When the drone's propeller lifts, it tries to pull the motor shaft up out of its bearings. Something at the lower end of the shaft has to hold it and pass the pull to the lower bearing.

Datum: the lower face of that bearing, on the shaft axis. Its inner ring is 10 mm in bore and 13.8 mm outside; the outer ring starts at 14 mm and stands still. The shaft ends 0.6 mm above the datum and has an M4 thread in its end. An M4 button-head screw, 10 mm long with a 7.6 mm head, comes from below. All this sits in an 18 mm hole in the pod. The lift is 106 N at up to 5,800 rpm, and damp air gets in. 480 a year.

A plain ring under the screw's head does this. It is turned from stainless 303 bar, which machines easily and doesn't rust in damp air.

The outside is 13.5 mm, just less than the 13.8 mm inner ring. It covers nearly the whole face of that ring and, set central before the screw is tightened, stays 0.25 mm clear of the outer one. The lift spreads over about 65 mm², or 1.6 MPa.

The shaft stops 0.6 mm inside the bearing, so the collar lands on the ring and never on the shaft. All the screw's pull therefore clamps the bearing.

The bore is 4.5 mm, which clears the M4 screw and leaves a wide seat under its head. At 2.5 mm thick the collar bridges from the head out to the ring, and the 10 mm screw still has about 7 mm in the shaft. Both faces are alike, so it goes on either way round.

The model, in FreeCAD:

```python
"""Thrust collar. Its upper face, at z = 2.5, lies on the brief's datum, the lower face of the bearing."""

import FreeCAD as App
import Part
from FreeCAD import Vector

CLEAR = {2: 2.4, 3: 3.4, 4: 4.5, 6: 6.6}
THRUST_D = 13.5
THRUST_T = 2.5

collar = Part.makeCylinder(THRUST_D / 2, THRUST_T)
bore = Part.makeCylinder(CLEAR[4] / 2, THRUST_T + 2, Vector(0, 0, -1))

result = collar.cut(bore)
Part.show(result)
```
